A caster axle rocks about a lengthwise pin, and this part limits the movement. Take the pin's axis as the datum, with x sideways and z up.

- It is fixed for good to the pin, which is aluminium, 25 mm in diameter, and turns with the axle.
- Two fixed steel sleeves, 12 mm in diameter, stand parallel to the pin at x ±19, z -27. They are 14 mm long.
- It must meet one sleeve at 8° of rock to either side, and touch neither before that.
- Worst load at the stop: 87 N m about the pin, from a blow on one caster.
- Mud and wet grass.
- 3,000 a year.

Everything happens in one plane, so a flat laser-cut plate is enough. It is 6061, like the pin, and is welded to it.

A ring with a 25.4 mm hole slips over the pin and is 4.3 mm wide all round, for the weld. From it hangs a leg that reaches 34 mm below the axis. Its half width follows from the 8° limit: 19 cos 8° - 27 sin 8° - 6 = 9.06 mm, so the leg is 18.1 mm wide. The sleeve then meets its straight flank 29.4 mm from the axis, clear of the rounded tip.

There 87 N m becomes about 2,960 N. The leg is weakest where it leaves the ring, 15 mm above the contact. With 6 mm plate the section modulus is 328 mm³, and the stress is 135 MPa. That is acceptable after the weldment has been aged to T6. The 6 mm plate also stays well within the sleeves' 14 mm.

The model, in build123d:

```python
"""Stop tongue. The brief's z is Y here, and Z runs along the pin."""

import math
from build123d import *

ROCK = 8
STOP_X = 19
STOP_DROP = 27
STOP_D = 12
TONGUE_T = 6
TONGUE_L = 34
STUB_D = 25


def pad(sketch, by, mode=Mode.ADD, taper=0):
    """Extrudes a sketch along a vector."""
    extrude(sketch, Vector(by).length, dir=Vector(by).normalized(), taper=taper, mode=mode)


def tongue_outline():
    """Hangs from the rocker pin, and meets a stop sleeve at each end of the rock."""
    rock = math.radians(ROCK)
    half = STOP_X * math.cos(rock) - STOP_DROP * math.sin(rock) - STOP_D / 2
    with BuildSketch() as sketch:
        Circle(STUB_D / 2 + 4.5)
        with Locations((0, -TONGUE_L / 2)):
            RectangleRounded(2 * half, TONGUE_L, 2)
        Circle(STUB_D / 2 + 0.2, mode=Mode.SUBTRACT)
    return sketch.sketch


with BuildPart() as tongue:
    pad(tongue_outline(), (0, 0, TONGUE_T))

result = tongue.part
```
